One gear, used at three places in a row, is to carry a toy's drive from its motor toward the crank. Each place gives 3.6 to 1.

It turns freely on a fixed 2 mm steel axle between two case seats 6.7 mm apart. The driver has 10 teeth, module 0.5, 20 degrees, profile shift +0.4, at 11.5 mm centres. The next gear along is either this same part, 11.5 mm away and 2.8 mm further forward, or, at the last place, a 48-tooth wheel with shift -0.4 at 14.5 mm centres. That wheel's teeth lie 2.5 to 6.3 mm forward of this gear's rear face.

The heaviest load is at the last place: 7.5 N on the outgoing teeth. The first turns at about 3,000 rpm. The yearly number is 180,000, in a lightly greased, closed case.

Because the part must drive its own copy, it has two rings of teeth: 36 to receive and 10 to pass on. The wheel carries a shift of -0.4 and the pinion +0.4. The pinion thus avoids most of the undercut of a ten-tooth gear, and both centre distances stay standard.

The wheel is 2 mm thick. The next wheel sits 2.8 mm forward, so the two clear each other by 0.8 mm. The pinion is 4.4 mm long because at the last place it must cover the output wheel's full 3.8 mm, where the load is highest. Total length is 6.4 mm, leaving 0.3 mm of end play.

Acetal slides well on the steel axle, and a 2.15 mm bore keeps it free. Injection moulding forms both rings in one cavity, so they stay concentric and in a fixed relation. A small chamfer helps it onto the axle.

The model, in build123d:

```python
"""Cluster gear."""

from math import acos, cos, degrees, pi, radians, sin, tan
from build123d import *

PLAY = 0.15
LEAD_IN = 0.3  # chamfer at the bore's rear mouth, measured from the axle's surface
MODULE, PRESSURE, SHIFT, BACKLASH = 0.5, 20, 0.4, 0.04
Z_PINION = 10
Z_WHEEL = 36
WHEEL_T = 2
PINION_T = 4.4
AXLE_D = 2
LOW = (Align.CENTER, Align.CENTER, Align.MIN)


def polar(radius, angle, centre=(0, 0)):
    return centre[0] + radius * cos(radians(angle)), centre[1] + radius * sin(radians(angle))


def pads(z, places, width, length=None, radius=0):
    """Circles, or rectangles with a length, at those places on the level z."""
    with BuildSketch(Plane.XY.offset(z)) as sketch:
        with Locations(*places):
            if length is None:
                Circle(width / 2)
            elif radius:
                RectangleRounded(width, length, radius)
            else:
                Rectangle(width, length)
    return sketch.sketch


ORIGIN = [(0, 0)]


def teeth(count, z):
    """An involute gear outline on the level z, with a tooth on +x. Pinions are shifted out, wheels in."""
    shift, addendum = (SHIFT, 0.95) if count == Z_PINION else (-SHIFT, 1)
    pitch = MODULE * count / 2
    base, tip, root = pitch * cos(radians(PRESSURE)), pitch + MODULE * (addendum + shift), pitch - MODULE * (1.25 - shift)
    thick = MODULE * (pi / 2 + 2 * shift * tan(radians(PRESSURE))) - BACKLASH

    def half_angle(r):
        a, b = radians(PRESSURE), acos(base / r)
        return degrees(thick / (2 * pitch) + tan(a) - a - tan(b) + b)

    start = max(base, root)
    radii = start, start + 0.45 * (tip - start), tip
    step, outline = 360 / count, []
    foot = 0.8 * (step / 2 - half_angle(start))
    for middle in (k * step for k in range(count)):
        up, down = ([polar(r, middle + s * half_angle(r)) for r in radii] for s in (-1, 1))
        gap = down[0], *(polar(root, middle + step / 2 + s * foot) for s in (-1, 1)), polar(start, middle + step - half_angle(start))
        outline += [Edge.make_three_point_arc(*up), Edge.make_line(up[2], down[2]), Edge.make_three_point_arc(*down[::-1])]
        outline += map(Edge.make_line, gap, gap[1:])
    with BuildSketch(Plane.XY.offset(z)) as gear:
        add(Face(Wire(outline)))
    return gear.sketch


with BuildPart() as gear:
    extrude(teeth(Z_WHEEL, 0), WHEEL_T)
    extrude(teeth(Z_PINION, WHEEL_T), PINION_T)
    extrude(pads(0, ORIGIN, AXLE_D + PLAY), WHEEL_T + PINION_T, mode=Mode.SUBTRACT)
    Cone(AXLE_D / 2 + LEAD_IN, AXLE_D / 2, LEAD_IN, align=LOW, mode=Mode.SUBTRACT)

result = gear.part
```
